Each tie rod of an air cylinder comes in two lengths, and this part joins them end to end. Heights are from its lower end.

Both rods have 5/16-18 UNC threads and end in a plain dog point, 6 mm across and 4.5 mm long. The lower rod's tip must stop at z = 18.5 and the upper one's at z = 29.5, firmly and each time, because the rest of the stack counts on their positions. Each rod needs about 13 mm of engaged thread. The pull is 6 kN.

The joint passes through a plate from z = 13.25 to 34.75, by a 12.2 mm hole, and must keep that plate from twisting. A barrel's wall is 7 mm from the joint's axis. Rods are driven in on the bench, before the joint enters the plate. Oil mist. 1,200 a year.

Two blind holes do what a through thread cannot: each has a floor, and the rod's dog point stops on it. Both are 18.5 mm deep, so in a 48 mm length the floors lie at 18.5 and 29.5 mm, with 11 mm of solid steel between.

At 1,200 a year, with deep small threads, free-cutting steel is the sensible bar: turned, tapped from both ends and zinc plated. The thread runs 16.3 mm deep; the dog point fills the unthreaded rest.

The outside is 12 mm. It fits the 12.2 mm hole closely enough to hold the plate's angle, and clears the barrel by 1 mm. Around the thread 64 mm² remains, or about 94 MPa at 6 kN.

Two spanner flats, 10 mm across and 10 mm long, lie over the solid middle, where they weaken no threaded wall. A turned line marks the upper end. It is 0.3 mm deep and lies over the thread, where it leaves 53 mm²: 114 MPa at most, even if the whole 6 kN passed it.

The model, in build123d:

```python
"""Coupler. Joins a short and a long tie rod, and keeps the plate round it from twisting. Its flats hold it while the rods are driven home; a turned line marks its upper end."""

from build123d import *

lead_in = 0.5
thread_lead = 0.2
tie_d = 7.94
tie_pitch = 1.411
tie_tap_drill = 6.6
dog_len = 4.5
coupler_d, coupler_len = 12, 48
coupler_line_w, coupler_line_h, coupler_line_from_top = 0.6, 0.3, 3
coupler_grip = 14
coupler_af = 10
coupler_flat_len = 10
coupler_depth, coupler_thread_len = coupler_grip + dog_len, coupler_grip + 1.6 * tie_pitch
STANDING = (Align.CENTER, Align.CENTER, Align.MIN)


def half_section(*points, plane=Plane.XZ):
    """A closed outline of (radius, height) points, to be revolved about the plane's upright axis."""
    with BuildSketch(plane) as sketch:
        with BuildLine():
            Polyline(*points, close=True)
        make_face()
    return sketch.sketch


def bore_section(face, way, *steps, lead=lead_in, point=0):
    """A stepped hole that enters the face at that height and runs along way; steps are (diameter, depth), and its mouth has a lead-in."""
    outline, last = [(0, 0), (steps[0][0] / 2 + lead, 0)], lead
    for d, depth in steps:
        outline += [(d / 2, last), (d / 2, depth)]
        last = depth
    outline.append((0, last + point))
    return half_section(*((r, face + way * depth) for r, depth in outline))


def ring_section(outer_d, inner_d, z0, z1, outer_lead=0, inner_lead=0):
    """A ring from z0 to z1, chamfered at both ends."""
    def wall(r, lead):
        return [(r + lead, z0), (r, z0 + abs(lead)), (r, z1 - abs(lead)), (r + lead, z1)] if lead else [(r, z0), (r, z1)]
    return half_section(*wall(outer_d / 2, -outer_lead), *reversed(wall(inner_d / 2, inner_lead)))


line_z = coupler_len - coupler_line_from_top
with BuildPart() as coupler:
    Cylinder(coupler_d / 2, coupler_len, align=STANDING)
    chamfer(coupler.edges().filter_by(GeomType.CIRCLE), lead_in)
    revolve(ring_section(coupler_d + 1, coupler_d - 2 * coupler_line_h, line_z - coupler_line_w / 2, line_z + coupler_line_w / 2), Axis.Z, mode=Mode.SUBTRACT)
    for face, way in ((0, 1), (coupler_len, -1)):
        revolve(bore_section(face, way, (tie_d, coupler_thread_len), (tie_tap_drill, coupler_depth), lead=thread_lead), Axis.Z, mode=Mode.SUBTRACT)
    with Locations(*((side * (coupler_af + coupler_d) / 2, 0, coupler_len / 2) for side in (-1, 1))):
        Box(coupler_d, coupler_d, coupler_flat_len, mode=Mode.SUBTRACT)

result = coupler.part
```
